Two of these shafts carry the cranks that make a walking toy step. Measured from the middle of the shaft, plastic hubs cover it to 8.5 mm on both sides and a 2.5 mm thick crank follows at each end; the two cranks must stand exactly half a turn apart and in step with a gear on one hub. The hubs are 4.4 mm in diameter and act as the journals, in seats centred 7.6 mm from the middle; their bores will be moulded to suit the shaft. Each crank pin can load its end with 25 N at 13 mm from the middle, and the drive can put in 54 mN m at 94 rpm. Everything is pressed on by hand tools, in a greased, dry indoor product. Yearly need: 400,000.

Angle matters more than strength, so the section does the indexing: a 2 mm square sets gear and both cranks without keys or a jig. A knurled round pin would hold torque but leave the angle to the assembler. The square still fits in four ways, a quarter turn apart: the crank beside the gear must point to the gear's timing hole, and the other one away from it.

At the seat, bending is 25 × 5.4 = 135 N mm; across the corners, the weakest way as the shaft turns, the section has about 0.98 mm³ and sees about 140 MPa. Torsion adds 54 / (0.208 × 8) = 32 MPa. Both are modest for cold-worked low-carbon steel.

Corners are rounded to 0.3 mm, which leaves 0.9 mm of plastic around them inside a 4.4 mm hub. The length is 22 mm, flush with both cranks.

At 400,000 a year it is cut from wire, squared and pointed on a header, with no machining. The points, 0.5 mm long at the corners, start the pressed hubs straight. Nickel plating guards against rust.

CAD program (OpenSCAD, mm):

```openscad
// Crankshaft. Square, so that it clocks gear and cranks; the hubs on it are its journals.

$fn = 96;

LEAD_IN = 0.6;
SHAFT = 2.0;
CRANK_X = 8.5;
CRANK_T = 2.5;
SQUARE_CORNER = 0.3;

// A round bar with chamfered ends; here it only points the ends of the square
module pin(length, d, point) {
    hull() {
        cylinder(d = d, h = length - 2 * point, center = true);
        cylinder(d = d - 2 * point, h = length, center = true);
    }
}

CRANKSHAFT_L = 2 * (CRANK_X + CRANK_T);

module shaft() {
    intersection() {
        linear_extrude(height = CRANKSHAFT_L, center = true)
            offset(r = SQUARE_CORNER)
                square(SHAFT - 2 * SQUARE_CORNER, center = true);
        pin(CRANKSHAFT_L, SHAFT * sqrt(2), LEAD_IN);
    }
}

shaft();
```
